If the control fails, something has to stop the robot's lower arm at each end of its swing. That is this part: a post on the arm's inner face, 197 mm from the shoulder axis, which runs against two fixed blocks on the turret.

Take the arm's face as zero. It has an 18 mm pilot bore, 5.5 deep, and below that an M10 thread, 20 deep. The blocks begin 14 mm above the face, and the turret itself passes at 42 mm. They are placed for a contact circle 48 mm across. A rubber tube of 48 mm with a 9 mm wall, cut 24 mm long, will be bonded round the post as a buffer.

It must stand the drive's peak torque of 3,060 N m. Coolant mist reaches it. We need 1,500 a year, and the post must be replaceable after a crash.

The side force is 3,060 / 0.197 = 15.5 kN, so I turn the post from C45 bar and black it.

It stands 32 mm high, which gives the blocks 18 mm to bear on and stays 10 mm clear of the turret. A collar 48 mm wide and 8 mm thick spreads the tilting load on the arm's face and lies below the blocks. Above it, a 30 mm core fills the buffer. The force acts about 15 mm above the collar; on the core with its 11 mm hole that makes 233 N m / 2,600 mm³ = 90 MPa.

A 5 mm spigot in the pilot bore keeps the side force off the screw. Even if it carried all 15.5 kN on its 159 mm², it would see 98 MPa in shear. One M10 goes through the middle, with its head sunk 10 mm deep, so a bent post comes off with a single key.

The model, in FreeCAD:

```python
"""J2 stop."""

import FreeCAD as App
import Part
from FreeCAD import Vector

LEAD_IN = 0.5
SLIP = 0.03
CLEAR = {3: 3.4, 4: 4.5, 5: 5.5, 6: 6.6, 8: 9, 10: 11, 12: 13.5, 16: 18}
J2_STOP_D = 48
STOP_H = 32
STOP_SPIGOT = (18, 5)


def turned(profile):
    """Revolves a profile of (radius, height) about the z axis."""
    points = [Vector(r, 0, z) for r, z in profile]
    face = Part.Face(Part.makePolygon(points + points[:1]))
    return face.revolve(Vector(0, 0, 0), Vector(0, 0, 1), 360)


STOP_COLLAR, STOP_SEAT = 8, 22


def stop_post(d, core):
    pilot, depth = STOP_SPIGOT
    spigot_r, collar_r, core_r = (pilot - SLIP) / 2, d / 2, core / 2
    bore_r, seat_r = CLEAR[10] / 2, 17 / 2
    return turned([
        (bore_r, -depth),
        (spigot_r - LEAD_IN, -depth),
        (spigot_r, -depth + LEAD_IN),
        (spigot_r, 0),
        (collar_r - LEAD_IN, 0),
        (collar_r, LEAD_IN),
        (collar_r, STOP_COLLAR - LEAD_IN),
        (collar_r - LEAD_IN, STOP_COLLAR),
        (core_r, STOP_COLLAR),
        (core_r, STOP_H - LEAD_IN),
        (core_r - LEAD_IN, STOP_H),
        (seat_r + LEAD_IN, STOP_H),
        (seat_r, STOP_H - LEAD_IN),
        (seat_r, STOP_SEAT),
        (bore_r, STOP_SEAT),
    ])


result = stop_post(J2_STOP_D, 30)
Part.show(result)
```
